Two servo drives in a backpack need a shelf that also takes away their heat. The shelf stands out from an upright aluminium plate, which spreads the heat further. Datum: the plate's face, the middle of its width and the shelf's top; y points away from the plate.

- Plate: three M4 threads at x = -62, 0 and 62, 23 mm below the top.
- A rubber pad on the plate starts 34.5 mm below the top.
- Drives, each 47 x 30 mm, on top: M3 threads in their undersides at x = ±18 and ±54, y = 60.
- A hood over them: M3 threads at x = ±66.5, y = 65.
- A small monitor board hangs below on two M3 spacers at x = -50 and -22, y = 28.
- Boxes on both sides leave 198 mm of width.
- A hand may lean on the front edge with 50 N while plugging.
- 12 a year.

Heat decides the material: the drives lie flat on metal that runs on, without a joint, down the upright plate's face. One piece of 2 mm 5052-H32 does this, laser cut, bent twice and clear anodised.

The shelf is 152 mm wide and 86 mm deep, which takes both drives and the hood's outer screws. Its back flange hangs 34 mm down, as far as the rubber pad allows, and gives the heat a broad contact. Three screws press it to the plate.

The front edge is bent down 12 mm. This stiffens it and leaves no raw edge toward the hand. A 50 N push there gives 50 N x 85 mm = 4.3 N m in the back flange. At its screw holes, which leave 138 x 2 mm, that is 46 MPa, far below yield.

All eight holes in the top are plain 3.4 mm clearance holes, since the threads are in the drives, the hood and the spacers. Both flanges run the full width, so the blank is a plain rectangle.

The model, in OpenSCAD:

```openscad
// Drive shelf.
// Its top is z = 0 and its flanges point along +z; y runs from the upright plate to the lip.

$fn = 96;
eps = 0.01;

CLEAR_3 = 3.4;  // ISO 273 clearance holes
CLEAR_4 = 4.5;
SHEET_T = 2;
CORNER = 2 * SHEET_T;  // outside radius of a bend
SHELF_W = 152;
SHELF_LIP = 12;
SHELF_BACK = 34;
SHELF_D = 86;
SHELF_SCREW_X = 62;
SHELF_SCREW_DROP = 23;
DRIVE_X = 36;
DRIVE_D = 60;
DRIVE_PITCH = 36;
HOOD = [144, 40, 17];
HOOD_PITCH = 133;
MONITOR_AT = [-36, 28];
MONITOR_PITCH = 28;

SHELF_SCREWS = [for (k = [-1, 0, 1]) [k * SHELF_SCREW_X, SHELF_SCREW_DROP]];
DRIVE_SCREWS = [for (side = [-1, 1], end = [-1, 1]) [side * DRIVE_X + end * DRIVE_PITCH / 2, DRIVE_D]];
HOOD_MID = SHELF_D - 1 - HOOD[1] / 2;
HOOD_SCREWS = [for (side = [-1, 1]) [side * HOOD_PITCH / 2, HOOD_MID]];
MONITOR_SCREWS = [for (side = [-1, 1]) [MONITOR_AT[0] + side * MONITOR_PITCH / 2, MONITOR_AT[1]]];

// A right-angled bend and its flange, from the sharp outer corner.
module flange_section(height) {
    step = 360 / $fn;
    polygon(concat(
        [for (a = [180:step:270]) [CORNER + CORNER * cos(a), CORNER + CORNER * sin(a)]],
        [for (a = [270:-step:180]) [CORNER + (CORNER - SHEET_T) * cos(a), CORNER + (CORNER - SHEET_T) * sin(a)]],
        [[SHEET_T, height], [0, height]]
    ));
}

// Equal round holes through a sheet that lies on z = 0.
module holes(diameter, points) {
    for (p = points)
        translate([p[0], p[1], -eps])
            cylinder(d = diameter, h = SHEET_T + 2 * eps);
}

module drive_shelf() {
    difference() {
        rotate([90, 0, 90])
            linear_extrude(SHELF_W, center = true) {
                translate([CORNER, 0])
                    square([SHELF_D - 2 * CORNER, SHEET_T]);
                flange_section(SHELF_BACK);
                translate([SHELF_D, 0])
                    mirror([1, 0])
                        flange_section(SHELF_LIP);
            }
        translate([0, SHEET_T, 0])
            rotate([90, 0, 0])
                holes(CLEAR_4, SHELF_SCREWS);
        holes(CLEAR_3, concat(DRIVE_SCREWS, HOOD_SCREWS, MONITOR_SCREWS));
    }
}

drive_shelf();
```
